Background: a battery of 2.5 kg lies across the rear bay of a slope mower. It must stay put on steep banks, and even if the machine rolls over. The part that holds it down also carries the main fuse.

- The battery is 222 mm long, 70 mm wide and 76 mm high. Its two terminals stand on top, in hoods 14 mm high that begin 20.5 mm behind the middle of its width.
- A foam pad lies below it and another above, each 2.1 mm thick when squeezed.
- Two M4 studs stand up from the floor, 124 mm either side of the middle.
- Drain holes of 6 mm, 150 mm either side of the middle, must stay open.
- The fuse holder lies on top, fastened at two points 64 mm apart. It is 28 mm high with its terminals, and the bay's cover is 125 mm above the floor.
- A dealer must be able to take the battery out from above.
- 500 are needed a year.

A single strip, bent four times, goes over the battery and ends in two feet on the floor studs. Inside it measures 225 mm by 80.2 mm. That gives the battery 1.5 mm at each end, and the height squeezes both pads to 2.1 mm, so the battery can't rattle.

The strip is 40 mm wide and 1.2 mm thick. Its rear edge passes the terminals' hoods by 0.5 mm, so it can't be wider. If the machine lies on its back, 25 N spread over the 225 mm top gives about 75 MPa at the fuse's stud holes.

Two 4 mm holes, 64 mm apart, take pressed-in studs for the fuse holder, which then needs no bracket of its own. The feet have 4.5 mm holes for the floor studs and end 134 mm from the middle, well short of the drains.

Galvanised sheet needs no coating inside the bay. The flat strip is laser-cut and bent on a brake.

The part in CadQuery (millimetres):

```python
"""Battery strap."""

import cadquery as cq

CLEAR = {3: 3.4, 4: 4.5, 5: 5.5, 6: 6.6, 8: 9}  # clearance holes
STUD_D = 4
SKIN, SKIN_R = 1.2, 2  # thickness of the strip; inside bend radius
BATTERY = (222, 70, 76)
PAD = 2.1
STRAP_W, STRAP_STUD, STRAP_FOOT = 40, 124, 134
STRAP_H = BATTERY[2] + 2 * PAD
FUSE_STUD = 32


x, top = BATTERY[0] / 2 + 1.5, STRAP_H
face = [(-STRAP_FOOT, 0), (-x, 0), (-x, top), (x, top), (x, 0), (STRAP_FOOT, 0)]
back = [
    (STRAP_FOOT, SKIN),
    (x + SKIN, SKIN),
    (x + SKIN, top + SKIN),
    (-x - SKIN, top + SKIN),
    (-x - SKIN, SKIN),
    (-STRAP_FOOT, SKIN),
]
strap = cq.Workplane("XZ").polyline(face + back).close().extrude(STRAP_W / 2, both=True)

# bends: inside corners first, then outside
for bend_x, bend_z, r in [
    (x, top, SKIN_R),
    (x + SKIN, SKIN, SKIN_R),
    (x, 0, SKIN_R + SKIN),
    (x + SKIN, top + SKIN, SKIN_R + SKIN),
]:
    for side in (-1, 1):
        corner = cq.selectors.NearestToPointSelector((side * bend_x, 0, bend_z))
        strap = strap.edges("|Y").edges(corner).fillet(r)

strap = (
    strap.copyWorkplane(cq.Workplane("XY", origin=(0, 0, top + SKIN)))
    .pushPoints([(-STRAP_STUD, 0), (STRAP_STUD, 0)])
    .hole(CLEAR[4])
    .pushPoints([(-FUSE_STUD, 0), (FUSE_STUD, 0)])
    .hole(STUD_D)
)

result = strap
```
